The elbow of a robot arm joins two drives whose axes cross at the datum, Z for bending and X for forearm roll; 400 are needed a year. The bending reducer seats at z = 122 (spigot Ø152, twelve M8 on Ø172), and its greased gear, bearing (65 × 7) and shaft seal (52 × 7) lie behind it; its motor (pilot Ø95, four M8 on Ø115) faces z = 44, 75 mm off the axis at −105°, and cables pass along Z through a 40 mm tube. The roll reducer seats at x = 140 (spigot Ø115, twelve M5 on Ø132) behind a Ø150 × 12 seal, its gear case hangs at z = 10 on two M8 at x = 57, y = 62 and −54, a cap closes z = −118 with six M5, users bolt equipment at y = 122 with four M6 on 96 × 72 mm about x = 9, and a 20 mm stop pin at radius 128 and 5° takes 7.8 kN, with 1,000 N·m peak about Z.

Two drives at right angles, a grease room and a dry motor room call for a cored casting. A356 keeps it light at the end of the upper arm, and sand moulds suit 400 a year.

The main wall is 13 mm. A floor from z = 44 to 73 parts the rooms; its 29 mm hold the bearing and the seal one behind the other, with the motor on the dry side. The seal keeps grease from the cables, which pass through its tube.

The nose is bored in line for the roll reducer and its seal. Two posts inside carry the gear case. The stop pin sits 28 mm deep in a boss of its own, since the wall alone would hold less than half of that length.

The users' pad is two rails, each 22 mm wide, so only two strips are faced. A port from outside fills the grease room. Seats are cut from the cap's side, the reducer's side, the nose and the top.

CAD program (FreeCAD, mm):

```python
"""Elbow housing."""

import math
import FreeCAD as App
import Part
from FreeCAD import Vector

PITCH = {4: 0.7, 5: 0.8, 6: 1, 8: 1.25}
PLUG_LENGTH = 8
LEAD = 0.5  # lead-in chamfer of seats, spigots and shaft ends
SEAT_PLAY = 0.012
FLOAT = 0.3  # axial room of a bearing's outer ring
GAUGE = 6  # thickness of the key that sets an axis to zero
BOSS_GRIP = 0.07
STOCK = 3  # machining stock on castings
DRAFT = math.tan(math.radians(2))
X, Y, Z = Vector(1, 0, 0), Vector(0, 1, 0), Vector(0, 0, 1)
CENTRE = [(0, 0)]


def plane(origin, x_dir, z_dir):
    return App.Placement(origin, App.Rotation(x_dir, z_dir.cross(x_dir), z_dir, "ZXY"))


def face(way, at, x=0, y=0, z=0):
    """The plane that looks along an axis and crosses it at that coordinate."""
    origin = Vector(x, y, z) + Vector(abs(way.x), abs(way.y), abs(way.z)) * at
    return plane(origin, Y if way.x else X, way)


def shifted(at, x, y, z=0):
    """A plane moved along its own axes."""
    return at * App.Placement(Vector(x, y, z), App.Rotation())


def polar(radius, angle):
    return radius * math.cos(math.radians(angle)), radius * math.sin(math.radians(angle))


def circle(d, count):
    """Evenly spaced spots, the first half a pitch off the X axis."""
    return [polar(d / 2, 180 / count + 360 * k / count) for k in range(count)]


def grid(length, width):
    return [(u * length / 2, v * width / 2) for u, v in ((1, 1), (-1, 1), (-1, -1), (1, -1))]


def normals(corners):
    """The outward normals of a convex polygon's sides, each from a corner to the next, anticlockwise."""
    return [Vector(v[1] - u[1], u[0] - v[0], 0).normalize() for u, v in zip(corners, corners[1:] + corners[:1])]


def rounded(corners, radius, z=0):
    """The outline of all that lies within radius of a line or a convex polygon."""
    spots, sides, edges = [Vector(x, y, z) for x, y in corners], normals(corners), []
    for k, spot in enumerate(spots):
        before, after = sides[k - 1], sides[k]
        middle = Z.cross(before - after).normalize()
        following = spots[(k + 1) % len(spots)]
        edges.append(Part.Arc(spot + before * radius, spot + middle * radius, spot + after * radius).toShape())
        edges.append(Part.LineSegment(spot + after * radius, following + after * radius).toShape())
    return Part.Wire(edges)


def filleted(points, radius, z=0):
    """The outline of a convex polygon with rounded corners."""
    sides, centres = normals(points), []
    for k, (x, y) in enumerate(points):
        before, after = sides[k - 1], sides[k]
        centre = Vector(x, y, 0) - (before + after) * (radius / (1 + before.dot(after)))
        centres.append((centre.x, centre.y))
    return rounded(centres, radius, z)


def spin(outside, at=App.Placement()):
    """Revolves (diameter, z) points about the Z of a plane."""
    bottom, top = Vector(0, 0, outside[0][1]), Vector(0, 0, outside[-1][1])
    outline = Part.makePolygon([bottom, *(Vector(d / 2, 0, z) for d, z in outside), top, bottom])
    solid = Part.Face(outline).revolve(Vector(0, 0, 0), Z, 360)
    solid.Placement = at
    return solid


def drilled(at, spots, d, depth, core, end):
    """Like holes that go down from a face: drilled to the end, and opened to d down to depth."""
    profile = [(0.2, -end - 0.3 * core), (core, -end), (core, -depth), (d, -depth), (d, 0)]
    return Part.makeCompound([spin(profile, shifted(at, *spot)) for spot in spots])


def tapped(at, spots, screw, depth, pitch=None, passage=None):
    pitch = pitch or PITCH[screw]
    return drilled(at, spots, screw, depth, screw - pitch, passage or depth + 2 * pitch)


def drain_port(at, screw, passage):
    """A short fine thread for a DIN 906 taper plug in a rough cast face; only the drill goes on through the wall."""
    return tapped(at, CENTRE, screw, 2 * PLUG_LENGTH, 1, passage)


def reamed(at, spots, d, depth):
    return drilled(at, spots, d, depth, d - 0.2, depth + 1)


def seat(floor, d, depth, lead=LEAD):
    """A round seat that stands on its floor."""
    profile = [(d, 0), (d, depth - lead)]
    if lead:
        profile.append((d + 2 * lead, depth))
    return spin(profile, floor)


def recess(floor, corners, radius, depth):
    """A pocket that stands on its floor, rounded about several corners."""
    solid = Part.Face(rounded(corners, radius)).extrude(Z * depth)
    solid.Placement = floor
    return solid


def pocket(floor, length, width, radius, depth):
    return recess(floor, grid(length - 2 * radius, width - 2 * radius), radius, depth)


def zero_slot(at, angle, start, end, depth):
    """A radial slot in a face. Those on the two sides of a joint take one key when the axis is at zero."""
    return recess(shifted(at, 0, 0, -depth), [polar(start, angle), polar(end, angle)], GAUGE / 2, depth)


MOTOR_PILOT, MOTOR_BOLTS = 95, 115  # J3: AC servo motor 200 V 1.5 kW 4.77 N m
CYCLOID_SPIGOT, CYCLOID_CASE_BOLTS = 152, (172, 12)  # J3: hollow cycloidal reducer 40C, 400 N m
SPUR_CENTRES = 1.5 * (23 + 77) / 2
BEARINGS = {"6810": (50, 65, 7)}
LIP_SEALS = {"J3": (40, 52, 7), "J4": (120, 150, 12)}
ROLL_CASE_BOLTS = circle(132, 12)
BRACKET_SPOTS = [(12, -6), (12, 6)]
STOP_PIN = 20
STOP_PIN_DEPTH = 28
BUFFER = 30

J3_FACE = 122
J3_ZERO = 150  # where the zero slots lie
J3_STOP_RADIUS, J3_STOP_ANGLE = 128, 5
J3_STOP = polar(J3_STOP_RADIUS, J3_STOP_ANGLE)
CAP_FACE, ELBOW_DECK, J3_FLOOR, J4_FACE, J4_FLANGE = -118, 44, 73, 174, 140
J4_SEAL = J4_FACE - LIP_SEALS["J4"][2]
J4_ZERO = (270, 83, 88)
ELBOW_WAIST = (0, -12, -24, 130, 139, 2.6)
ELBOW_RIM = (CAP_FACE - STOCK, -12, -24, 127.5, 136.5, 2.6)
ELBOW_ROWS = [ELBOW_WAIST, (40, -11, -23, 127, 136.5, 2.55), (70, -7, -14, 120, 126, 2.3), (98, -2, -4, 112, 115, 2.08), (J3_FACE + STOCK, 0, 0, 108, 108, 2)]
ELBOW_WALL, CROWN_FULLNESS = 13, 2.1
NOSE_ROWS = [(5, -136, 111, -78, 104, 2.8), (45, -132, 116, -80, 110, 2.7), (95, -118, 110, -82, 106, 2.4), (135, -98, 97, -83, 95, 2.1), (J4_FACE + STOCK, -85, 85, -84, 84, 2)]
LUG_ROWS = [(128, -2, 24, -1, 120, 3), (144, 2, 24, -1, 110, 3), (162, 8, 22, -1, 90, 2.5)]
STOP_BOSS = [(44, 80), (38, J3_FACE + STOCK)]
PAD_TOP, PAD_MIDDLE, PAD_LENGTH, PAD_ROOT, RAIL_AT, RAIL_WIDTH = 122, 9, 116, 90, 36, 22
BROW, BROW_CORNER = [(-46, 80), (70, 62), (47, 111), (-40, 104)], 8
BROW_ROOM = [(-20, 80), (58, 64), (43, 102), (-20, 96)]
J3_MOTOR_ANGLE = -105
J3_MOTOR_SPOT = polar(SPUR_CENTRES, J3_MOTOR_ANGLE)
CASE_AT = 44
CASE_LENGTH = 26
CASE_FOOT = 10
CASE_EARS = (62, -54)
POST_SPOTS = [(CASE_AT + CASE_LENGTH / 2, y) for y in CASE_EARS]
RING_DOWEL = (8.4, 12, 10)  # round each of the gear case's two screws
CAP_X, CAP_Y = ELBOW_RIM[1:3]
CAP_RING = [(66, 119), (-66, 119), (-60, -114.5), (65, -118), (-121, 0), (121, 0)]
CAP_SPOTS = [(CAP_X + x, y - CAP_Y) for x, y in CAP_RING]
ELBOW = {
    "J3 flange": seat(face(Z, J3_FACE), 230, STOCK + 5, 0),
    "J3 spigot": seat(face(Z, J3_FACE - 16), CYCLOID_SPIGOT, 16, 1),
    "J3 gear room": seat(face(Z, 94), 134, J3_FACE - 16 - 94, 0),
    "J3 bearing": seat(face(Z, J3_FLOOR - 7 - FLOAT), BEARINGS["6810"][1] + SEAT_PLAY, 7 + FLOAT),
    "J3 relief": seat(face(Z, J3_FLOOR - 9), 60, 2 - FLOAT, 0),
    "J3 seal": seat(face(Z, J3_FLOOR - 16), *LIP_SEALS["J3"][1:]),
    "stop face": seat(face(Z, J3_FACE, *J3_STOP), BUFFER + 14, STOCK + 1, 0),
    "spare face": seat(face(Z, 90, 108, 49), 13, 10, 0),
    "J3 zero slot": zero_slot(face(Z, J3_FACE), J3_ZERO, 100, 114, 4),
    "rim": pocket(face(-Z, CAP_FACE, CAP_X, CAP_Y), 300, 320, 10, STOCK + 1),
    "J3 motor pad": pocket(face(-Z, ELBOW_DECK, *J3_MOTOR_SPOT), 103, 103, 14, STOCK + 1),
    "deck": pocket(face(-Z, ELBOW_DECK, -20, 28), 100, 72, 14, STOCK + 1),
    "bracket pad": pocket(face(-Z, ELBOW_DECK, -80, 8), 46, 34, 11, STOCK + 1),
    "J3 motor pilot": seat(face(-Z, ELBOW_DECK + 4, *J3_MOTOR_SPOT), MOTOR_PILOT, 4),
    "J3 pinion room": seat(face(-Z, 98, *J3_MOTOR_SPOT), 42, 94 - ELBOW_DECK, 0),
    **{f"post {k}": seat(face(-Z, CASE_FOOT, *spot), 25, STOCK + 1, 0) for k, spot in enumerate(POST_SPOTS, 1)},
    "nose": seat(face(X, J4_FACE), 180, STOCK + 1, 0),
    "J4 seal": seat(face(X, J4_SEAL), *LIP_SEALS["J4"][1:], 1),
    "J4 flange": seat(face(X, J4_FLANGE), 144, J4_SEAL - J4_FLANGE),
    "J4 spigot": seat(face(X, J4_FLANGE - 14), 115, 14),
    "J4 zero slot": zero_slot(face(X, J4_FACE), *J4_ZERO, 6),
    "stop pin": reamed(face(Z, J3_FACE), [J3_STOP], STOP_PIN - BOSS_GRIP, STOP_PIN_DEPTH),
    "spare tap": tapped(face(Z, 90, 108, 49), CENTRE, 6, 10),
    "J3 case taps": tapped(face(Z, J3_FACE), circle(*CYCLOID_CASE_BOLTS), 8, 17),
    "J3 motor taps": tapped(face(-Z, ELBOW_DECK, *J3_MOTOR_SPOT), circle(MOTOR_BOLTS, 4), 8, 17),
    "fixture holes": tapped(face(-Z, ELBOW_DECK), [(-44, -34), (22, -50)], 8, 13, passage=J3_FLOOR - ELBOW_DECK + 1),  # sealed for good after machining
    "post taps": tapped(face(-Z, CASE_FOOT), [(x, -y) for x, y in POST_SPOTS], 8, 22.5),
    "post dowels": reamed(face(-Z, CASE_FOOT), [(x, -y) for x, y in POST_SPOTS], RING_DOWEL[1], RING_DOWEL[2] / 2),
    "bracket": tapped(plane(Vector(-83, 0, ELBOW_DECK), Y, -Z), BRACKET_SPOTS, 4, 8),
    "cap taps": tapped(face(-Z, CAP_FACE), CAP_SPOTS, 5, 12),
    "J4 case taps": tapped(face(X, J4_FLANGE), ROLL_CASE_BOLTS, 5, 11),
}
PAD = {
    "rails": pocket(face(Y, PAD_TOP, PAD_MIDDLE), PAD_LENGTH + 10, 2 * RAIL_AT + RAIL_WIDTH + 10, 1, STOCK + 1),
    "taps": tapped(face(Y, PAD_TOP, PAD_MIDDLE), grid(PAD_LENGTH - 20, 2 * RAIL_AT), 6, 10),
}
J3_INLET = drain_port(face(-X, -123.5, z=J3_FLOOR + 11), 10, 28.5)  # from outside, into the gear room


def even(rows, count):
    """Rows at even steps, on curves that pass through the given ones and never overshoot them."""
    spans = [math.hypot(b[0] - a[0], max(abs(v - u) for u, v in zip(a[1:], b[1:]))) for a, b in zip(rows, rows[1:])]
    rates = [[(v - u) / h for u, v in zip(a, b)] for a, b, h in zip(rows, rows[1:], spans)]
    slopes = [rates[0], *([2 * p * q / (p + q) if p * q > 0 else 0 for p, q in zip(a, b)] for a, b in zip(rates, rates[1:])), rates[-1]]
    out = []
    for i in range(count):
        s, k = i * sum(spans) / (count - 1), 0
        while k < len(spans) - 1 and s > spans[k]:
            s, k = s - spans[k], k + 1
        t, h = s / spans[k], spans[k]
        out.append([(1 + 2 * t) * (1 - t) ** 2 * a + t * (1 - t) ** 2 * h * p + t * t * (3 - 2 * t) * b + t * t * (t - 1) * h * q for a, b, p, q in zip(rows[k], rows[k + 1], slopes[k], slopes[k + 1])])
    return out


def spline(points, start, end):
    """A cubic edge through points one unit of parameter apart, with the given derivatives at its ends."""
    last = len(points) - 1
    slopes = [start, *((b - a) * 0.5 for a, b in zip(points, points[2:])), end]
    for _ in range(40):  # settles the slopes at which the curvature is continuous
        for k in range(1, last):
            slopes[k] = ((points[k + 1] - points[k - 1]) * 3 - slopes[k - 1] - slopes[k + 1]) * 0.25
    inner = [points[k] * 2 - points[k + 1] + (slopes[k] * 2 + slopes[k + 1]) * (1 / 3) for k in range(1, last)]
    poles = [points[0], points[0] + start * (1 / 3), *inner, points[-1] - end * (1 / 3), points[-1]]
    curve = Part.BSplineCurve()
    curve.buildFromPolesMultsKnots(poles, [4] + [1] * (last - 1) + [4], [float(k) for k in range(last + 1)], False, 3)
    return curve.toShape()


def loft(outlines):
    return Part.makeLoft(outlines, True, False, False, 8)


def section(x, y0, y1, z0, z1, fullness):
    """The outline across X: widest at the parting z = 0, drafted both ways. Fullness 2 is an ellipse, 6 nearly square."""
    middle, half, edges = (y0 + y1) / 2, (y1 - y0) / 2, []
    for side, high in ((1, z1), (-1, z0)):
        lean = DRAFT * abs(high)
        fine, run = [], [0]
        for k in range(401):
            t = k * math.pi / 400
            rise = math.sin(t) ** (2 / fullness) if 0 < k < 400 else 0
            across = math.copysign(abs(math.cos(t)) ** (2 / fullness), math.cos(t))
            fine.append(Vector(x, middle + side * (half - lean * rise) * across, high * rise))
        for a, b in zip(fine, fine[1:]):
            run.append(run[-1] + (b - a).Length)
        points, i = [fine[0]], 0
        for k in range(1, 16):
            s = run[-1] * k / 16
            while run[i + 1] <= s:
                i += 1
            points.append(fine[i] + (fine[i + 1] - fine[i]) * ((s - run[i]) / (run[i + 1] - run[i])))
        points.append(fine[-1])
        start, end = [Vector(0, -side * lean, way * high).normalize() * (run[-1] / 16) for way in (1, -1)]
        edges.append(spline(points, start, end))
    return Part.Wire(edges)


def body(rows, count):
    """A smooth solid along X through its sections."""
    return loft([section(*row) for row in even(rows, count)])


def hoop(points, z):
    """A closed smooth curve through the points, in four pieces."""
    count, spots = len(points), [Vector(x, y, z) for x, y in points] * 2
    whole = Part.BSplineCurve()
    whole.interpolate(Points=spots[:count], PeriodicFlag=True, Parameters=[float(k) for k in range(count + 1)])
    cuts = [count * k // 4 for k in range(5)]
    return Part.Wire([spline(spots[a:b + 1], whole.getD1(a)[1], whole.getD1(b)[1]) for a, b in zip(cuts, cuts[1:])])


def elbow_outline(z, x, y, half_x, half_y, fullness):
    """An oval whose crown, the upper quarter toward -X, has a fullness of its own."""
    points = []
    for c, s in circle(2, 24):
        power = CROWN_FULLNESS if s > 0 and c < 0 else fullness
        r = (abs(c) ** power + abs(s) ** power) ** (-1 / power)
        points.append((x + half_x * c * r, y + half_y * s * r))
    return hoop(points, z)


def stacked(outline, rows, count=12):
    """A smooth solid along Z through an outline that changes from row to row."""
    return loft([outline(*row) for row in (even(rows, count) if len(rows) > 2 else rows)])


def inward(row, wall, z):
    _, x, y, half_x, half_y, fullness = row
    return z, x, y, half_x - wall, half_y - wall, fullness


def rail_outline(inset, z):
    """A rail from the side: its ends lean out toward the housing."""
    half, top = PAD_LENGTH / 2 - inset, PAD_TOP + STOCK - inset
    return filleted([(PAD_MIDDLE + x, y) for x, y in ((-half - 9, PAD_ROOT), (half + 9, PAD_ROOT), (half, top), (-half, top))], 6, z)


def elbow_outside():
    elbow = stacked(elbow_outline, [ELBOW_RIM, ELBOW_WAIST])
    pieces = [
        stacked(elbow_outline, ELBOW_ROWS, 8),
        body(NOSE_ROWS, 8),
        body(LUG_ROWS, 6),
        spin(STOP_BOSS, face(Z, 0, *J3_STOP) * App.Placement(Vector(0, 0, 0), App.Rotation(Z, 90))),
        loft([rounded([J3_STOP, (96, J3_STOP[1])], d / 2 - 7, z) for d, z in STOP_BOSS]),
        loft([rounded(BROW, radius, z) for radius, z in ((BROW_CORNER, CAP_FACE - STOCK), (BROW_CORNER + 2, -RAIL_AT))]),
    ]
    for side in (1, -1):
        pieces.append(loft([rail_outline(*row) for row in ((0, side * (RAIL_AT - RAIL_WIDTH / 2)), (0.6, side * (RAIL_AT + RAIL_WIDTH / 2)))]))
    for piece in pieces:
        elbow = elbow.fuse(piece)
    return elbow


def elbow_room(past=6):
    """The motors' room, open to the cap and the nose, and the J3 gear room."""
    deck = ELBOW_DECK - STOCK
    room = stacked(elbow_outline, [inward(ELBOW_RIM, ELBOW_WALL, CAP_FACE - past), inward(ELBOW_RIM, ELBOW_WALL, deck)])
    brow = Part.Face(filleted(BROW_ROOM, 6, CAP_FACE + ELBOW_WALL + 7))
    room = room.fuse(brow.extrude(Z * (-CAP_FACE - 2 * ELBOW_WALL - RAIL_AT - 7)))
    room = room.fuse(spin([(76, 80), (76, 112), (108, 122), (108, J4_FLANGE + STOCK), (136, J4_FLANGE + STOCK), (136, J4_FACE + past)], face(X, 0)))
    for spot in POST_SPOTS:
        room = room.cut(spin([(22, CASE_FOOT - STOCK), (24, deck + 1)], face(Z, 0, *spot)))
    return room.fuse(spin([(46, deck - 1), (46, J3_FLOOR), (196, J3_FLOOR), (192, 94), (128, 96), (128, J3_FACE - 13), (146, J3_FACE - 13), (146, J3_FACE + past)]))


result = elbow_outside().cut(elbow_room())
for tool in [*ELBOW.values(), *PAD.values(), J3_INLET]:
    result = result.cut(tool)
result = result.removeSplitter()
Part.show(result)
```
